At each end of a robot's upper arm, a cover must hide ten screw heads and smooth the step down to the tube. From the seam face, the metal is 110.4 mm in diameter for 1.5 mm, widens to 112 mm at 2.3 mm, stays so to 12 mm, then tapers to a 90 mm tube at 26 mm; the flush heads are centred 7 mm from the face. Beyond the seam, the joint housing is 115 mm in diameter and meets its barrel after as little as 4 mm. The cover must stay put as the arm swings, yet come off by hand for service. It may reach 120 mm in diameter and 30 mm from the seam. Expect dust and water splashes indoors; make 3,000 a year.

A cover that grips without screws has to stretch, so this is one compression-moulded EPDM ring. EPDM suits water splashes, and the yearly number supports a mould.

The bore is moulded 110 mm for the 112 mm seat and 88.2 mm for the 90 mm tube. That is about 2% of stretch at both ends. Grip alone could let the taper push the collar toward the tube's thin end or off the seam, so an inward hook, 0.8 mm deep and 1.5 mm wide, drops behind the edge of the seat.

The wall is 2.5 to 2.7 mm over the screw heads. From 12 mm onward the outside follows the taper and ends 27 mm from the seam, with a 1 mm long straight lip on the tube. The joint's barrel leaves no room to roll the collar back over the seam. To reach the screws, a fitter works the hooked edge, which stands about 1 mm above the housing, out from behind the seat and slides the collar along the tube.

The model, in build123d:

```python
"""Collar. Its z runs from the seam face toward the tube."""

import math
from functools import cache
from build123d import *

STRETCH = 0.02  # rubber bands and collars are moulded so much under their seats, 2 mm at most, and drawn as moulded
UPPER_R = 45
COLLAR_RIM, COLLAR_LENGTH, BAND_WALL = 12, 27, 2
HOOK_DEPTH, HOOK_WIDTH = 0.8, 1.5  # the collar hooks behind the edge of its 112 mm seat
WALL = 4
CAP_FLOOR = 2
LIP = 1.5
BOARD, SHEET, BOARD_POST, PLATE_POST = 1.6, 1.5, 17, 9
PRELOAD = 1
STAR_LIFT, STAR, LINING, PRESSURE_PLATE, WAVE, SHIM = 5, 2, 0.5, 1, 1.5, 0.5
CLUTCH_FACE = 5
READER = 0.9
READ_GAP = 0.6


class Joint:
    """Sizes of the joint at each end of the upper arm. The collar takes only its radii."""

    def __init__(self, **sizes):
        self.sizes = sizes
        vars(self).update(sizes)
        self.branch_r = self.r - 0.5
        self.room_r = self.r - WALL
        self.skirt_r = self.r - BAND_WALL
        self.skirt_end = self.mouth - 0.3
        self.slide_r = self.room_r + 1
        self.race_end = self.web_end + self.race_length
        self.shaft_seal = self.race_end + 3
        self.spline_front = self.web_end + self.case_length
        self.spline_back = self.spline_front + self.spline_length
        self.shoulder = self.spline_back + self.carrier_flange
        self.ring_top = self.shoulder + 2 * self.spline_screw
        self.carrier_end = self.shoulder + self.carrier_spigot
        self.stator_front = self.carrier_end + 0.5
        self.stack_front = self.stator_front + self.winding
        self.stack_back = self.stack_front + self.stack
        self.stator_back = self.stack_back + self.winding
        self.front_bearing = self.spline_back + self.pilot_length + LIP + PRELOAD
        self.rear_bearing = self.deck - LIP - self.bearing_width
        self.tail_r = self.journal_r - 0.5
        self.star = self.deck + STAR_LIFT
        self.clutch_r = self.tail_r + CLUTCH_FACE
        self.linings = (self.star - LINING, self.star + STAR)
        self.pressure_plates = (self.linings[0] - PRESSURE_PLATE, self.linings[1] + LINING)
        self.wave = self.pressure_plates[0] - WAVE
        self.cam = (self.spline_front - 1, self.spline_back - 1)
        self.clips = (self.wave - SHIM - self.circlip, self.pressure_plates[1] + PRESSURE_PLATE, self.cam[0] - self.circlip)
        self.bearing_spacer = round(self.clips[0] - self.deck + LIP, 1)
        self.board = self.deck + BOARD_POST
        self.motor_track = self.board - READER - READ_GAP
        self.output_track = self.board + BOARD + READER + READ_GAP
        self.plate = self.board + BOARD + PLATE_POST
        self.cap_seat = self.plate + SHEET + self.cap_post + CAP_FLOOR
        self.pad_x, self.pad_z = self.sleeve_r + 4, self.deck - 6
        self.posts = [polar(self.post_r, a) for a in self.post_angles]
        self.pin = polar(self.pin_r, self.pin_angle)


def polar(r, angle):
    return r * math.cos(math.radians(angle)), r * math.sin(math.radians(angle))


LARGE = Joint(
    name="Large", r=58, axis=74, face=62, mouth=12, rim=2.5, blend=20, low=92, high=136,
    top=150, slant=5.5, crown=12, draft=3.5, dish_r=39, dish_floor_r=0, dish=4, post_r=48, post_angles=(45, 135, 225, 315), marked=False,
    bonded=False, spigot_r=50, spigot_bore_r=43, socket=12, web_end=17,
    seam_screws=10, seam_screw=4, seam_screw_length=12, seam_z=7, dowel_d=3, dowel_length=8,
    gear="size 25", gear_grams=(480, 300, 680, 50, 150), case_r=44.5, case_length=34, race_r=40, race_length=15, tilt=230,
    spline_r=53.5, spline_length=10, pilot_r=33.5, pilot_length=3, cup_r=31.3, centre_r=10, seal_r=16, seal_width=4,
    spline_screws=10, spline_screw=5, spline_screw_length=50, spline_screw_r=49, spline_screw_seat=23,
    out_screws=8, out_screw=8, out_screw_length=16, out_screw_r=21, out_oring=24,
    motor="85 x 29, 48 V, 1.9 N m at 14 A, 3.4 N m at 25 A peak, 3000 rpm, with thermistor", motor_grams=(520, 200),
    carrier_flange=3, carrier_spigot=3, stator_r=42.5, stator_bore_r=27.5, stack=20, winding=4.5, sleeve_r=46.5, deck=103,
    bearing="6805", journal_r=12.5, bearing_r=18.5, bearing_width=7, inner_ring_r=14.4, hub_r=22.5, preload_strip=0.35,
    rotor_seat_r=14, shaft_bore_r=10.25, flat=11.2, circlip=1.2, groove_r=11.45, tube_r=9.5, tube_bore_r=8,
    waves=4, wave_width=4.5, wave_strip=0.45, wave_free=2,
    pin_r=31, pin_angle=0, coil_angle=225, lead_r=36, lead_angle=157, lead_hole=9, ring_r=(16, 22), reader_angle=90,
    leads=(16, 2.1, 14), bundle_d=3.5, grommet_hole=14, board_r=52, board_flat=41, cooled=True, rated=140, peak=204,
    cap_standoff="Short cap standoff", cap_post=5,
)


def chamfered(corners):
    """Points of a profile whose corners are (r, z) or (r, z, chamfer)."""
    points = []
    for k, corner in enumerate(corners):
        here = corner[:2]
        if len(corner) == 2:
            points.append(here)
            continue
        for other in (corners[k - 1], corners[(k + 1) % len(corners)]):
            share = corner[2] / math.dist(here, other[:2])
            points.append(tuple(a + (b - a) * share for a, b in zip(here, other)))
    return points


def half_section(corners, plane=Plane.XZ):
    with BuildSketch(plane) as sketch:
        Polygon(*chamfered(corners), align=None)
    return sketch.sketch


def moulded(seat_r):
    return seat_r - min(seat_r * STRETCH, 1)


def hook_profile(r):
    return [(r - HOOK_DEPTH, 0), (r - HOOK_DEPTH, HOOK_WIDTH), (r, HOOK_WIDTH + HOOK_DEPTH)]


def collar_profile():
    wide, narrow = moulded(LARGE.skirt_r), moulded(UPPER_R)
    first, *hook = hook_profile(wide)
    return [first, (LARGE.r - 0.3, 0), (LARGE.r - 0.5, COLLAR_RIM), (UPPER_R + 1.2, COLLAR_LENGTH), (narrow, COLLAR_LENGTH),
            (narrow, COLLAR_LENGTH - 1), (wide, COLLAR_RIM), *reversed(hook)]


@cache
def make_collar():
    with BuildPart() as collar:
        revolve(half_section(collar_profile()), Axis.Z)
    return collar.part


result = make_collar()
```
